Link between a dispenser's hand sleeve and its piston rod. The datum is the sleeve's flat seat.
- The seat is a ring from 28 mm bore to 32 mm across. A screw cap, 32.4 mm inside, presses down from 3.1 mm above it.
- The rod has an M6 x 1 thread and a screwdriver slot in its end, normally 2.5 mm above the seat. Turning it calibrates the dose; it must be reachable with the cap off, also two turns lower.
- A steel nut, 10 mm across flats and 5.2 mm high, locks the rod from below. From 13.5 mm below the seat there is only a 22 mm glass bore.
- The user lifts it out with the piston, without touching the calibration.
- Load: 40 N along the axis, either way; 15 to 40 °C.
- 10,000 a year.

The mount must centre the rod, carry 40 N and bear repeated locking of a nut. A PP thread would wear and creep, so PP is moulded round a stainless M6 insert, 7 mm across and 10 mm long.

The insert stands 0.2 mm proud below, so the lock nut jams on metal and not on plastic. Its lower end is 9.5 mm under the seat. The nut then reaches 14.7 mm, and fits into the glass bore. The insert's top is 0.5 mm above the seat; two turns down, the rod's end is level with it and the slot can still be reached.

A 27.8 mm pilot, 2 mm deep, centres the mount in the sleeve. A 31 mm rim rests on the seat and rises 3.1 mm to the cap, which clamps it. Inside the rim the top is open for the screwdriver. The web is 2.5 mm thick; at the 12.5 mm boss the shear is 40 / (π x 12.5 x 2.5) = 0.4 N/mm².

CAD program (FreeCAD, mm):

```python
"""Piston mount."""

from math import radians, tan
import FreeCAD as App
import Part
from FreeCAD import Vector

DRAFT = 0.7
SLOPE = tan(radians(DRAFT))
INSERT_D = 7
INSERT_L = 10
CAP_SEAT_H = 10
CAP_SEAT_BORE = 28
TOP_CAP_H = 15.3
TOP_CAP_WALL = 2.4
TOP_CAP_GAP = 0.2
MOUNT_D = 31
MOUNT_PILOT = 2
INSERT_TOP = 0.5
BOSS_D = 12.5
MOUNT_H = TOP_CAP_GAP + TOP_CAP_H - TOP_CAP_WALL - CAP_SEAT_H

r, pilot, boss = MOUNT_D / 2, CAP_SEAT_BORE / 2 - 0.1, BOSS_D / 2
bottom = INSERT_TOP - INSERT_L + 0.2  # the insert stands proud, so that the lock nut jams on metal


def rim(shape, radius, z):
    return [
        e for e in shape.Edges
        if isinstance(e.Curve, Part.Circle)
        and abs(e.Curve.Radius - radius) < 1e-4
        and abs(e.Curve.Center.z - z) < 1e-4
    ]


# the top cap clamps its rim on the sleeve
profile = Part.makePolygon([
    Vector(x, 0, z) for x, z in [
        (INSERT_D / 2, bottom),
        (boss - 0.15, bottom),
        (boss, -MOUNT_PILOT),
        (pilot - 0.4, -MOUNT_PILOT),
        (pilot, 0.6 - MOUNT_PILOT),
        (pilot, 0),
        (r, 0),
        (r - MOUNT_H * SLOPE, MOUNT_H),
        (r - 2.4, MOUNT_H),
        (r - 2.5, 1.5),
        (r - 3.5, INSERT_TOP),
        (INSERT_D / 2, INSERT_TOP),
        (INSERT_D / 2, bottom),
    ]
])

result = Part.Face(profile).revolve(Vector(0, 0, 0), Vector(0, 0, 1), 360)
result = result.makeFillet(0.5, rim(result, boss - 0.15, bottom))
result = result.makeFillet(1, rim(result, boss, -MOUNT_PILOT))
Part.show(result)
```
